- Keeps a small wheel's bearing at its distance from the side strip of a robot leg.
- It sits on a 4 mm axle, between the bearing's inner ring (6.9 mm across) and the strip. The gap is 2.0 mm.
- The bearing's outer ring and the wheel turn; nothing may touch them. The wheel's nearest turning edge is 12 mm across.
- An M4 lock nut outside the strip clamps the whole stack, with up to about 1 kN.
- The gap must not shrink with time, or the nut goes slack.
- 40 a year, for use in dry rooms.

A plain ring does this job. Its 2.0 mm length fills the gap, so the nut's clamp passes through the inner ring and leaves the wheel free.

The outside is 6 mm, which bears on the 6.9 mm inner ring and stays well inside everything that turns. The bore is 4.1 mm, to slide over the axle.

The bearing area is π/4 × (6² − 4.1²) = 15 mm², so 1 kN gives 66 MPa. A plastic ring would creep under that and slacken the nut; brass holds its length. Free-cutting brass bar is drilled and parted off, then tumbled to remove the burrs.

The model, in build123d:

```python
"""Wheel collar."""

from build123d import *

STRIP_THICK = 2
OUTER_Z = 35.5
NEAR_INNER_Z = 21
M4_HOLE = 4.1
STUB_Z = NEAR_INNER_Z + STRIP_THICK
STUB_SHOULDER_D = 6
WHEEL_BEARING, WHEEL_BEARING_Z = (4, 13, 5, 6.9), 5.5           # 624: bore, outside, width, inner ring
WHEEL_SEAT_END = WHEEL_BEARING_Z + WHEEL_BEARING[2]
COLLAR = OUTER_Z - STUB_Z - WHEEL_SEAT_END
outline = [(M4_HOLE, 0), (STUB_SHOULDER_D, 0), (STUB_SHOULDER_D, COLLAR), (M4_HOLE, COLLAR)]

with BuildPart() as piece:
    with BuildSketch(Plane.XZ):
        Polygon(*[(d / 2, z) for d, z in outline], align=None)
    revolve(axis=Axis.Z)

result = piece.part
```
